The back of a waiter robot's round head is a separate shell that comes off for service. One screw in its middle holds it, and this part gives that screw something to pull on.

- In front is an upright 25.4 mm square steel tube with a 1.5 mm wall, on the head's axis. An M6 x 12 screw comes through its rear wall from inside the tube.
- Behind is the shell, a ball of 113 mm inside radius about the same axis and height, 3 mm thick, with a 6.6 mm hole for an M6 x 12 screw.
- The shell must be held firmly without being dented inward.
- Load: the light shell, and a hand that leans on it.
- 200 needed a year.

This is a distance piece with a thread at each end. A length of 6061 bar, faced and tapped, does it with very little work, and aluminium adds little weight so high up.

The length follows from the head. The tube's rear face is 12.7 mm behind the axis, and 100 mm more reaches 112.7 mm. The shell's inside lies at 113 mm on the axis, but about 0.25 mm nearer at the rod's rim. The shell therefore comes to rest on the rim almost at once, and tightening the screw does not pull it in.

A diameter of 15.875 mm leaves almost 5 mm of wall round the M6 thread and gives the shell a broad ring to sit on. The threads are 14 mm deep. The front screw enters 10.5 mm and the rear one about 9 mm, so neither reaches the bottom. Both ends have 0.5 mm chamfers.

The part in CadQuery (millimetres):

```python
"""Pillar."""

import cadquery as cq

PILLAR_D, PILLAR_L, PILLAR_THREAD = 15.875, 100, 14  # from the neck tube to the back of the head

rod = (
    cq.Workplane("XY")
    .circle(PILLAR_D / 2)
    .extrude(PILLAR_L)
    .faces("<Z or >Z")
    .edges()
    .chamfer(0.5)
)
for end in (">Z", "<Z"):
    rod = (
        rod.faces(end)
        .workplane(origin=(0, 0, 0))
        .cboreHole(5, 6, PILLAR_THREAD, PILLAR_THREAD + 3)  # M6
    )

result = rod
```
